- Joins two spar tubes at an upper corner of an aircraft's tail, where a leaning fin meets the flat top.
- The tubes' axes meet at one point, the datum. The spar's path turns through 44.2° there.
- Both tubes have a 14.2 mm bore. Each mouth is 14 mm from the datum, and both bores are free for at least 100 mm.
- Bending at the corner: 8 N·m, from 60 N of air load on each fin.
- The joint is permanent and is covered by a fairing.
- 120 a year.

Both spars are hollow, so the simplest splice is a bent tube bonded inside them. It is drawn 6061 tube, 14 mm outside with a 2 mm wall, which leaves 0.1 mm of glue all round. It is bent in the softer T4 temper, because the radius is tight, and then aged to T6.

The centreline radius is 28 mm, twice the diameter. The bend ends 28 × tan 22.1° = 11.4 mm from the corner, just short of the mouths at 14 mm. At three diameters it would reach 17 mm and jam in them.

Each leg is 80 mm long from the corner, so 66 mm is bonded. The section modulus is 199 mm³, and 8 N·m gives 40 MPa, far below the yield of aged 6061.

CAD program (build123d, mm):

```python
"""Tail knee."""

from functools import cache
from build123d import *

TAIL_Y = 222
TAIL_Z = 406
FIN_LEAN = 44
CORNER_LEG = 56
TOP_SPAR_X = -1338
FIN_SPAR = ((TOP_SPAR_X, -CORNER_LEG, 0), (-1254, 503, 4.5))
SPLICE_D = 14
SPLICE_WALL = 2
KNEE_LEG = 80
KNEE_R = 28
UP = (0, 0, 1)
FORE = (1, 0, 0)
OUT = (0, 1, 0)
IN = (0, -1, 0)


def at(point, toward=UP):
    """A place whose z points that way."""
    toward = Vector(toward).normalized()
    across = Vector(OUT) if abs(toward.X) > 0.9 else Vector(FORE)
    return Location(Plane(point, across - toward * across.dot(toward), toward))


def spot(place, *point):
    return (place * Pos(*point)).position


def heading(place, way):
    return spot(place, *way) - place.position


def elbow(legs, angle):
    """A line that comes along y to the origin, and there turns toward z."""
    return [Vector(IN) * legs[0], Vector(0, 0, 0), Vector(OUT).rotate(Axis.X, angle) * legs[1]]


def bent_tube(diameter, bore, line, radius):
    with BuildPart() as tube:
        with BuildLine() as path:
            FilletPolyline(*line, radius=radius)
        with BuildSketch(Plane(line[0], FORE, line[1] - line[0])):
            Circle(diameter / 2)
            if bore:
                Circle(bore / 2, mode=Mode.SUBTRACT)
        sweep(path=path.wire())
    return tube.part


def along(ends):
    return at(ends[0], Vector(ends[1]) - Vector(ends[0]))


AT_FIN = Pos(0, TAIL_Y, TAIL_Z) * Rot(-FIN_LEAN, 0, 0) * Pos(0, CORNER_LEG, 0)
FIN_AXIS = Axis(spot(AT_FIN, *FIN_SPAR[0]), heading(AT_FIN * along(FIN_SPAR), UP))  # down the fin's spar
KNEE = elbow((KNEE_LEG, KNEE_LEG), FIN_AXIS.direction.get_angle(Vector(OUT)))


@cache
def make_tail_knee():
    return bent_tube(SPLICE_D, SPLICE_D - 2 * SPLICE_WALL, KNEE, KNEE_R)


result = make_tail_knee()
```
